We need the upright member carrying a cage carrier's rear lift shaft and one rocker. Two per robot, 120 a year, both sides alike. Datum: floor under the drive axle; points are y rearward / z up.

- Base plate: top at z 24, slots 20.3 x 6.3 at y 130 and 315.
- Lift shaft: 25 mm at 250/120, lowered in; 0.8 kN down, 0.8 forward by chain. Flange unit: 60 mm round edge, M8 bolts 75 apart, level with the axis.
- Rocker pin: 20 mm at 160/90, 1.3 kN, shared with an outer lug.
- Rocker's droop stop: M8 at 372/154.3.
- Guide block: M6 at y 310 and 336, z 142 and 157; 6 mm pin at 323/150.
- Front tie: M6 at 118/157, 160/143, 202/157; 6 mm dowels at 127/143, 190/146.
- Sensor: M3 at 114.3/136, 139.7/136.

A caster sweeps 72 mm round y 450, below z 100. The deck sinks to z 182.

Nearly everything here is a position in one plane, so the rib is a flat 6 mm plate of S235, laser-cut and welded to the base by two tenons. Welding moves plate, so the holes that matter are finished afterwards: the pivot hole is reamed in line with the lug, the dowel holes together with the tie, and the three pin holes, for flange unit and guide block, from one jig.

The shaft arrives with its parts already on it. Its seat is therefore a 28 mm slot, open at the top with chamfered corners. Two 6 mm pins below, 28 degrees either side of the vertical, cradle the flange unit's round edge; the bolts clamp it against the chain's pull.

The body ends at y 344, clear of the caster's sweep, which reaches forward to 378. Only a horn between z 128 and 166 goes on to y 386, above the caster, to hold the droop stop. The top at 166 stays 16 under the sunken deck.

CAD program (build123d, mm):

```python
"""Rear rib, drawn lying flat: x is the brief's y, y is its z, and the thickness lies along z."""

import math
from build123d import *

SIDES = (-1, 1)
CLEAR = {3: 3.4, 4: 4.5, 5: 5.5, 6: 6.6, 8: 9}
TENON = (20, 3)
RIB_TENONS = (130, 315)
BASE_Z, BASE_T = 20, 4
BASE_TOP = BASE_Z + BASE_T
PIVOT_Y, PIVOT_Z, PIVOT_D = 160, 90, 20
DROOP = 1.7
CASTER_H = {-1: 120, 1: 100}
PAD_T = 8
ROCKER_NECK, ROCKER_STOP, ROCKER_STOP_Y = 32, (8.5, 16, 19), 372  # stop: bore, outside, length
ROCKER_TOP = CASTER_H[1] + PAD_T + ROCKER_NECK
ROCKER_STOP_AT = (ROCKER_STOP_Y, PIVOT_Z + (ROCKER_TOP - PIVOT_Z + ROCKER_STOP[1] / 2) / math.cos(math.radians(DROOP)) + (ROCKER_STOP_Y - PIVOT_Y) * math.tan(math.radians(DROOP)))
SHAFT_Y = 250
SHAFT_Z = 120
SHAFT_D = 25
RIB_T = 6
RIB_Y = (105, 344)
RIB_TOP = 166
HORN_Z, HORN_TIP = CASTER_H[-1] + PAD_T, {-1: (448, 140), 1: (386, RIB_TOP)}  # 1 is this rib, whose horn holds the rocker's stop; -1 is the front rib, a part of its own
RIB_SLOT, RIB_SLOT_Z, RIB_SLOT_Y = (90, 26), 54, {-1: -260, 1: 226}
TIE_SCREWS, TIE_DOWELS, DOWEL_D, DOWEL_GRIP = [(118, 157), (160, 143), (202, 157)], [(127, 143), (190, 146)], 6, 0.02
BEARING_FLANGE = (95, 60, 8)
BEARING_BOLT = 37.5
SEAT_ANGLE = 28
GUIDE_PIN_Z = 20
SHAFT_SLOT = SHAFT_D + 3
GUIDE_Y = 323
GUIDE_Z = 130
GUIDE_SCREWS = [(y, z) for y in (-13, 13) for z in (12, 27)]
EYE_Z = 142
EYE_HOLES = [(-12.7, -6), (12.7, -6)]
CAGE_AT = (-18, -98)
EYE_Y = {-1: CAGE_AT[1], 1: 127}  # the cage sensors look at closed strips of its floor, the front one at the middle strip
LOW = (Align.CENTER, Align.CENTER, Align.MIN)


def shifted(points, by):
    return [(x + by[0], y + by[1]) for x, y in points]


def bearing_holes(end):
    return [(end * SHAFT_Y + s * BEARING_BOLT, SHAFT_Z) for s in SIDES]


def guide_holes(end):
    return shifted(GUIDE_SCREWS, (end * GUIDE_Y, GUIDE_Z))


def pin_holes(end):
    """Two under a flange unit's round edge, and one for the guide block."""
    reach, angle = (BEARING_FLANGE[1] + DOWEL_D) / 2, math.radians(SEAT_ANGLE)
    return [(end * SHAFT_Y + s * reach * math.sin(angle), SHAFT_Z - reach * math.cos(angle)) for s in SIDES] + [(end * GUIDE_Y, GUIDE_Z + GUIDE_PIN_Z)]


def tie_holes(*ends):
    return [(end * y, z) for end in ends for y, z in TIE_SCREWS]


def dowel_holes(*ends):
    return [(end * y, z) for end in ends for y, z in TIE_DOWELS]


def eye_holes(end):
    return shifted(EYE_HOLES, (EYE_Y[end], EYE_Z))


def outline(points):
    """A polygon; a third number rounds that corner."""
    with BuildSketch() as sketch:
        Polygon(*[p[:2] for p in points], align=None)
        for x, y, radius in (p for p in points if len(p) == 3):
            fillet(sketch.vertices().sort_by_distance((x, y, 0))[0], radius)
    face = sketch.sketch.face()
    return face if face.normal_at().Z > 0 else -face


def holes(points, d, depth, plane=Plane.XY):
    """Holes from the plane, along its normal."""
    with Locations([plane * Pos(*p) for p in points]):
        Cylinder(d / 2, depth, align=LOW, mode=Mode.SUBTRACT)


def block(size, at=(0, 0, 0), mode=Mode.ADD):
    with Locations(at):
        Box(*size, align=LOW, mode=mode)


def slot(length, width, at=(0, 0), angle=0):
    with BuildSketch() as sketch:
        with Locations(at):
            SlotOverall(length, width, rotation=angle)
    return sketch.sketch


def tenons(places, t):
    for place in places:
        block((*TENON, t), (place, BASE_TOP - TENON[1] / 2, 0))


def rib(end):
    """A rib with an open slot, into which its lift shaft is lowered."""
    near, far = (end * y for y in RIB_Y)
    tip, high = HORN_TIP[end]
    horn = [(far, HORN_Z), (end * tip, HORN_Z), (end * tip, high, 4)] + [(far + end * RIB_T, RIB_TOP, 10)] * (high < RIB_TOP)
    with BuildPart() as part:
        extrude(outline([(near, BASE_TOP), (far, BASE_TOP), *horn, (near, RIB_TOP, 10)]), RIB_T)
        tenons([end * y for y in RIB_TENONS], RIB_T)
        extrude(slot(200 + SHAFT_SLOT, SHAFT_SLOT, (end * SHAFT_Y, SHAFT_Z + 100), 90), RIB_T, mode=Mode.SUBTRACT)
        chamfer([e for e in part.edges().filter_by(Axis.Z) if abs(e.center().Y - RIB_TOP) < 0.01 and abs(e.center().X - end * SHAFT_Y) < SHAFT_SLOT], 2)
        extrude(slot(*RIB_SLOT, (RIB_SLOT_Y[end], RIB_SLOT_Z)), RIB_T, mode=Mode.SUBTRACT)
        holes(bearing_holes(end), CLEAR[8], RIB_T)
        holes(guide_holes(end), CLEAR[6], RIB_T)
        holes(tie_holes(end), 6, RIB_T)
        holes(dowel_holes(end) + pin_holes(end), DOWEL_D - DOWEL_GRIP, RIB_T)
    return part.part


with BuildPart() as part:
    add(rib(1))
    holes(eye_holes(1), 3, RIB_T)
    holes([(PIVOT_Y, PIVOT_Z)], PIVOT_D, RIB_T)
    holes([ROCKER_STOP_AT], CLEAR[8], RIB_T)

result = part.part
```
